The plate in the middle of a tug's deck holds the whole tow-pin unit, which is built on the bench and dropped in from above. Carts pass close over it, so nothing but the pin may stand proud of the deck.

From the pin's axis, x across the tug:
- Two welded pads, their tops 10 mm below the deck, start at x = ±133 and end at the rails, at ±182. Each has M8 threads at x = 146, y = ±22.
- The pin's bronze sleeve comes from below: a 39.9 mm spigot, 10 mm high, over a 74 mm flange with four M5 threads on a 56 mm circle, at 45° to x.
- Two folded frame halves hang below, with M5 threads at x = ±84, y = ±22.

A jolting cart pulls with 3 kN along y, 25 mm above the deck. 200 a year.

The pads lie 10 mm below the deck, so the plate is 10 mm thick and ends flush. It measures 320 × 78 mm: long enough to cover the M8 screws at ±146 with 14 mm beyond them, and 2 mm wider than the sleeve's flange on each side.

The pull acts 35 mm above the plate's underside and twists it with 105 N m, half toward each end. In the full section, 78 × 10 mm, 52 N m gives a shear stress of about 22 MPa, and somewhat more between the countersinks. S235 is ample.

Every screw goes in from above and is countersunk: four M8 into the pads, four M5 into the sleeve, four M5 into the frame halves. So the unit is fastened and released from above, and the top stays smooth.

The sleeve's spigot centres in a 40.2 mm bore. The outline, with 6 mm corners, and the bore are laser-cut.

CAD program (CadQuery, mm):

```python
"""Pin plate."""

import cadquery as cq

PIN_PLATE = (320, 78)
PIN_PLATE_T = 10
PAD_SCREWS = (292, 44)
SLEEVE_SEAT = 40
SLEEVE_PCD = 56
HALF_SCREWS = (168, 44)
SINK = {4: (4.8, 9), 5: (5.5, 11.2), 6: (6.6, 13.5), 8: (9, 18)}  # hole and countersink for ISO 10642

plate = (
    cq.Workplane("XY")
    .rect(*PIN_PLATE)
    .extrude(PIN_PLATE_T)
    .edges("|Z")
    .fillet(6)
    .faces(">Z")
    .workplane(origin=(0, 0, PIN_PLATE_T))
    .hole(SLEEVE_SEAT + 0.2)
)

plate = (
    plate.faces(">Z")
    .workplane(origin=(0, 0, PIN_PLATE_T))
    .rarray(*PAD_SCREWS, 2, 2)
    .cskHole(*SINK[8], 90)
)

plate = (
    plate.faces(">Z")
    .workplane(origin=(0, 0, PIN_PLATE_T))
    .polarArray(SLEEVE_PCD / 2, 45, 360, 4)
    .cskHole(*SINK[5], 90)
)

plate = (
    plate.faces(">Z")
    .workplane(origin=(0, 0, PIN_PLATE_T))
    .rarray(*HALF_SCREWS, 2, 2)
    .cskHole(*SINK[5], 90)
)

result = plate
```
